- After a trip, a breaker's striker must be pushed back onto its magnet. This part does it by lifting a springy lever arm as the spindle returns.
- Spindle: 22 round, with a 5 mm cross hole 6.5 in front of a fixed plate. Another arm's rear face is 12.5 in front of that plate.
- Angles anticlockwise from the right, seen from the front. At the reset stop the cross hole points to 254°. Closing turns the spindle 150° clockwise.
- With the striker on its magnet, the lever arm is level, its underside 32 above the spindle's axis, 0.5 to 3 in front of the plate. It ends 33 to the right of the axis. After a trip it slopes 5.5° down to the right, and is 12.3 lower over the axis. Lift it to 4 above level.
- It must be free at the reset stop and again after 65° of closing.
- The arm pushes back with up to 150 N.
- 1,000 a year.

A single lobe that passes under the arm does the job. Its tip reaches a radius of 36 mm, so at the top it lifts the arm from 32 by 4 mm.

The lobe points 227° round from the cross hole, which puts it at 121° at the reset stop. Its 5 mm tip radius, centred at 31 mm, touches the level arm only between about 119° and 61°. So it is free at the stop, and free again after about 60° of closing. After a trip the arm hangs lower: the returning lobe meets it at about 23°, and the hub clears it by 1.6 mm.

The load is small. S355 plate, laser cut, tumbled and zinc plated, is enough. At 12 mm thick it fills the space up to the next arm and gives the 5 mm cross pin solid metal on both sides. The hub is 36 mm across, 7 mm of wall round the reamed bore, and 3 mm radii join it to the lobe. The pin hole is drilled in a jig, because it sets the timing.

CAD program (FreeCAD, mm):

```python
"""Rearming cam. Late in the reset it lifts the trip lever's arm, whose heel pushes the striker back onto its magnet. On closing it is clear before the contacts are near.
z = 0 is its rear face, 0.5 in front of the fixed plate, and z points forward. The end of the cross hole that stands at 254° at the reset stop points along +x."""

import math
import FreeCAD as App
import Part
from FreeCAD import Vector


def polar(radius, angle, about=(0, 0)):
    return Vector(about[0] + radius * math.cos(math.radians(angle)), about[1] + radius * math.sin(math.radians(angle)), 0)


HOLE_GAP = 0.1
HEAD_D = 22
REARM_R, REARM_T, REARM_WAY = 36, 12, 227  # the cam that sets the striker again
HUB_R = 18
ARM_W = 10
ROOT_R = 3

# The outline, with the arm along +x and its roots rounded
half = ARM_W / 2
tip = REARM_R - half
root_y = half + ROOT_R
root_x = math.sqrt((HUB_R + ROOT_R) ** 2 - root_y ** 2)
turn = math.degrees(math.atan2(root_y, root_x))
root_mid = 225 + turn / 2

outline = Part.Wire([
    Part.Arc(polar(HUB_R, turn), Vector(-HUB_R, 0, 0), polar(HUB_R, -turn)).toShape(),
    Part.Arc(polar(HUB_R, -turn), polar(ROOT_R, -root_mid, (root_x, -root_y)), Vector(root_x, -half, 0)).toShape(),
    Part.LineSegment(Vector(root_x, -half, 0), Vector(tip, -half, 0)).toShape(),
    Part.Arc(Vector(tip, -half, 0), Vector(REARM_R, 0, 0), Vector(tip, half, 0)).toShape(),
    Part.LineSegment(Vector(tip, half, 0), Vector(root_x, half, 0)).toShape(),
    Part.Arc(Vector(root_x, half, 0), polar(ROOT_R, root_mid, (root_x, root_y)), polar(HUB_R, turn)).toShape(),
])
cam = Part.Face(outline).extrude(Vector(0, 0, REARM_T))
cam.rotate(Vector(0, 0, 0), Vector(0, 0, 1), REARM_WAY)

bore = Part.makeCylinder((HEAD_D + HOLE_GAP) / 2, REARM_T)
# The cross hole runs out past the hub on both sides
drill = Part.makeCylinder(5 / 2, 2 * HUB_R + 2, Vector(-HUB_R - 1, 0, REARM_T / 2), Vector(1, 0, 0))

result = cam.cut(bore).cut(drill)
Part.show(result)
```
